The rotating housing of a sprayer drone's outrunner motor carries the magnets round a fixed stator and drives the propeller; heights are from the motor's mounting face. Inside it sits a bonded steel ring, 57.95 mm outside, from 14.5 to 30.5 mm, while the windings reach 34 mm, the bearing tube 37 mm with a preload stack on it up to 39.5 mm, and the fixed base, 59 mm across, ends at 5 mm; a 6.02 mm shaft passes through the top with its 7 mm collar resting at 45 mm, and a propeller adapter with an 18 mm recess seats at 42 mm, held by two M3 screws 12 mm apart. It turns at up to 5,400 rpm with 42 N of thrust and 1.2 N m in rain and spray mist, the windings need cooling air, and 1,200 are made a year.

Everything that matters here is concentric, so the bell is turned from 6061 bar, with the vents milled afterwards. The steel ring carries the magnetic flux, which leaves the bell free to be light.

- **Skirt:** 60 mm outside and 58 mm inside, a 1 mm wall round the ring. Above 30.5 mm the bore steps down to 57.2 mm, and that shoulder sets the ring's height. The mouth stops at 6 mm, 1 mm clear of the base.
- **Top:** 2.5 mm thick, its underside at 39.5 mm to close the preload stack. A 17.95 mm boss rises to 45 mm, centres the adapter and gives the M3 screws 5.5 mm of thread.
- **Shaft:** a 6 mm bore gives 0.02 mm of press. Thrust bears on the collar, so the press needn't hold it.
- **Vents:** six curved slots 10 mm wide lie over the windings. The spokes between them are 3.3 mm at their narrowest, 18.3 mm from the axis, where the 1.2 N m of torque puts 11 N sideways on each. Thrust doesn't reach them: it goes from the boss straight to the collar.

The model, in build123d:

```python
"""Motor bell. With ring, magnets and shaft in, it is balanced to grade G 6.3 by epoxy putty inside the skirt."""

from build123d import *

M3 = 3
LEAD_IN = 0.4
MOTOR_D, MOTOR_H = 60, 42
FLUX_Z = 14.5
FLUX_H = 16
BELL_MOUTH, BELL_BORE, BELL_RELIEF_D, BELL_CEILING, BELL_EDGE = 6, 58, 57.2, 39.5, 1.5
BELL_HUB_D, BELL_HUB_TOP = 18, 45
BELL_VENTS, BELL_VENT_R, BELL_VENT_W, BELL_VENT_ARC = 6, 19.5, 10, 20
SHAFT_D = 6
ADAPTER_PLAY = 0.05
PROP_SCREWS = 12
LOW = (Align.CENTER, Align.CENTER, Align.MIN)
CUT = Mode.SUBTRACT


def half_section(*points):
    """The closed outline through (radius, z) points, to be revolved about z."""
    with BuildSketch(Plane.XZ) as section:
        with BuildLine():
            Polyline(*points, close=True)
        make_face()
    return section.sketch


BELL_HUB_R = (BELL_HUB_D - ADAPTER_PLAY) / 2
BELL_TOP_SIDE = [(BELL_HUB_R - LEAD_IN, BELL_HUB_TOP), (BELL_HUB_R, BELL_HUB_TOP - LEAD_IN), (BELL_HUB_R, MOTOR_H), (MOTOR_D / 2 - BELL_EDGE, MOTOR_H), (MOTOR_D / 2, MOTOR_H - BELL_EDGE)]
BELL_INSIDE = [(BELL_BORE / 2 + 0.3, BELL_MOUTH), (BELL_BORE / 2, BELL_MOUTH + 0.3), (BELL_BORE / 2, FLUX_Z + FLUX_H), (BELL_RELIEF_D / 2, FLUX_Z + FLUX_H), (BELL_RELIEF_D / 2, BELL_CEILING)]
PROP_HOLES = [(-PROP_SCREWS / 2, 0), (PROP_SCREWS / 2, 0)]


def bell_vents():
    with BuildSketch() as vents:
        for k in range(BELL_VENTS):
            with BuildLine(mode=Mode.PRIVATE) as middle:
                CenterArc((0, 0), BELL_VENT_R, k * 360 / BELL_VENTS - BELL_VENT_ARC / 2, BELL_VENT_ARC)
            SlotArc(middle.edge(), BELL_VENT_W)
    return vents.sketch


with BuildPart() as bell:
    revolve(half_section((SHAFT_D / 2, BELL_HUB_TOP), *BELL_TOP_SIDE, (MOTOR_D / 2, BELL_MOUTH), *BELL_INSIDE, (SHAFT_D / 2, BELL_CEILING)), Axis.Z)
    extrude(bell_vents(), MOTOR_H, dir=(0, 0, 1), mode=CUT)
    with Locations(*PROP_HOLES):
        Cylinder(M3 / 2, BELL_HUB_TOP, align=LOW, mode=CUT)

result = bell.part
```
